Three wrist joints per robot use this shaft, 60 a year. It joins a motor's rotor to a strain wave reducer's input and carries a brake clutch behind. Measure from the reducer's input face, positive to the rear.

- Input flange: 27 mm across, standing 6.5 mm out of the reducer; M2.5 threads on a 19.5 mm circle, of which three are used. Their screws come from the rear, through clutch and shaft.
- Rotor ring: bore 28 mm, from 1.2 to 13.2, bonded on. The stator round it has a 35 mm bore.
- Ball bearing 25 × 37 × 7 mm: from 15.2 to 22.2, pressed on from the rear.
- Clutch parts with 25.3 mm bores slide on behind it. The end disc has a recess of 25.04 mm, 2 mm deep, and must be centred by the shaft, whose end is at 32.2.
- A fixed-length cable tube of 12.5 mm runs through the middle and turns separately.

It runs at up to 3,000 rpm. The brake can load it with 0.45 N m.

Torque is no issue here: 0.45 N m on a 25 mm tube is well under 1 MPa. Room and true running decide, so I turn the shaft from 7075-T6, which also keeps the spinning mass low.

A bore of 14 mm clears the cable tube by 0.75 mm all round. Three 2.7 mm holes for the long screws lie between bore and bearing seat, with 1.4 mm of wall on each side. That splits the space evenly.

In front, a 32 mm collar reaches 2 mm over the input flange and centres the shaft on it. It still fits inside the stator's 35 mm bore, and the rotor butts against its rear face. The rotor's seat is 27.96 mm, which leaves 0.02 mm round it for adhesive.

The bearing's shoulder may not exceed the rotor's bore, or the rotor wouldn't go on, so it is 27.8 mm. From there a 25.01 mm journal runs to the end. It gives the bearing a light press fit and guides the clutch parts and the disc.

The model, in build123d:

```python
"""Small motor shaft. z points to the rear; z = 0 is the rotor's front end, 1.2 mm behind the reducer's input face."""

import math
from types import SimpleNamespace as Sizes
from build123d import *

BEARINGS = {"688": (8, 10.6, 16, 5), "6004": (20, 27, 42, 12), "6005": (25, 32, 47, 12), "6805": (25, 28.8, 37, 7), "6809": (45, 49.2, 58, 7)}  # bore, race, outside, width
SEAT_FIT = 0.01  # k5 under each inner ring
SMALL = Sizes(
    name="Small", d=79, nose=51.7, branch=48, branch_d=75, blend=2.5, land=73, band=8, band_t=2.5, spigot=66, play=0.06, radial_m=3, radial_at=4.2, radial_length=10,
    rim=33, top=56, crown=9, nose_bore=74.5, skirt=7, pocket=(53, 6, 30), room=73.5, floor=22.5, wells=range(80, 161, 20), well=(7, 64.5, 41),
    gear="hollow unit 14", face=-52.7, seat=-33.7, gear_end=-7.7, input=-1.2, gear_flange=74, gear_flange_t=7, gear_circle=64, gear_screws=8, gear_d=54, gear_m=3, gear_length=16,
    out_d=45, out_circle=34, out_length=10, web=6, dish=52, input_d=27, input_circle=19.5, input_m=2.5, input_hole=2.7, input_head="Countersunk", input_length=40, bore=14, shaft=18, tube=(10, 12.5), tube_m=12,
    stator=50, stack=8, coil=4, air=35, rotor=28, shoulder=9, wall=14, bearing="6805",
    star=26, star_t=2, spring=(0.35, 4, 3.88), star_r=(20, 27.3), pin_r=25.5, ring=(40, 56), out_ring=(15, 30), pole=1.28, tracks=3.6,
    post_r=31.2, post_m=2.5, stand=16, upper_post=10, board_r=34.5, board_flat=27.5, cap_length=8)
JOINT = Sizes(radial_screws=6, shaft_screws=3, posts=3, star_arms=6, cord=2, pilot=2, lip=0.8, relief=1.5, lead_way=7, lead_in=0.4, bond_fit=0.03)
CLUTCH = Sizes(disc=2.5, play=0.3, band=3.5, turns=3, squeeze=1.8, lining=1, lining_width=5)
ADD = Mode.ADD
CUT = Mode.SUBTRACT
HERE = Location()


def bolt_circle(d, count, z=0, start=0):
    return [Rot(0, 0, start + k * 360 / count) * Pos(d / 2, 0, z) for k in range(count)]


def outline(points, plane=Plane.XY):
    """A sketch through corners (u, v) or rounded corners (u, v, radius)."""
    corners, edges = [], []
    for before, corner, after in zip(points[-1:] + points[:-1], points, points[1:] + points[:1]):
        at, radius = Vector(*corner[:2]), corner[2] if len(corner) > 2 else 0
        back, on = (Vector(*before[:2]) - at).normalized(), (Vector(*after[:2]) - at).normalized()
        half = math.radians(back.get_angle(on)) / 2
        corners.append([at + back * radius / math.tan(half), at + (back + on).normalized() * (radius / math.sin(half) - radius), at + on * radius / math.tan(half)] if radius else [at])
    for corner, after in zip(corners, corners[1:] + corners[:1]):
        if len(corner) == 3:
            edges.append(Edge.make_three_point_arc(*corner))
        if (after[0] - corner[-1]).length > 1e-6:
            edges.append(Edge.make_line(corner[-1], after[0]))
    return plane * Face(Wire(edges))


def turned(profile, mode=ADD, at=(HERE,)):
    """Revolves corners (radius, z) about the z of each place."""
    solid = Solid.revolve(outline(profile, Plane.XZ), 360, Axis.Z)
    add([p * solid for p in at], mode=mode)


def rod(d, low, high, mode=ADD, at=(HERE,)):
    add([p * Solid.make_cylinder(d / 2, high - low, Plane.XY.offset(low)) for p in at], mode=mode)


def chamfered(profile):
    """A turned profile whose corners (radius, z, chamfer) are broken."""
    points = []
    for before, p, after in zip(profile[-1:] + profile[:-1], profile, profile[1:] + profile[:1]):
        at = Vector(*p[:2])
        points += [at + (Vector(*q[:2]) - at).normalized() * p[2] for q in (before, after)] if len(p) > 2 else [at]
    return [(round(p.X, 3), round(p.Y, 3)) for p in points]


def shaft_screws(j):
    return bolt_circle(j.input_circle, JOINT.shaft_screws, j.input)


def shaft_end(j):
    """The journal stands above the unsqueezed clutch stack, so it guides linings, star and disc before the spring is touched."""
    return j.star + j.star_t + CLUTCH.lining + JOINT.pilot


def motor_shaft_profile(j):
    low, land, journal = j.input - JOINT.pilot, j.shoulder - j.stack - 1, (BEARINGS[j.bearing][0] + SEAT_FIT) / 2
    rotor, collar, step = j.rotor / 2 - 0.02, j.rotor / 2 + 2, min(journal + 1.5, j.rotor / 2 - 0.1)
    return chamfered([(j.input_d / 2 + 0.01, low, 0.3), (collar, low, 0.3), (collar, land), (rotor, land), (rotor, j.shoulder + 3), (step, j.shoulder + 4), (step, j.wall),
                      (journal, j.wall), (journal, shaft_end(j), 0.3), (j.bore / 2, shaft_end(j)), (j.bore / 2, j.input), (j.input_d / 2 + 0.01, j.input)])


j = SMALL

with BuildPart() as shaft:
    turned(motor_shaft_profile(j))
    rod(j.input_hole, 0, shaft_end(j) - j.input, CUT, shaft_screws(j))

result = shaft.part
```
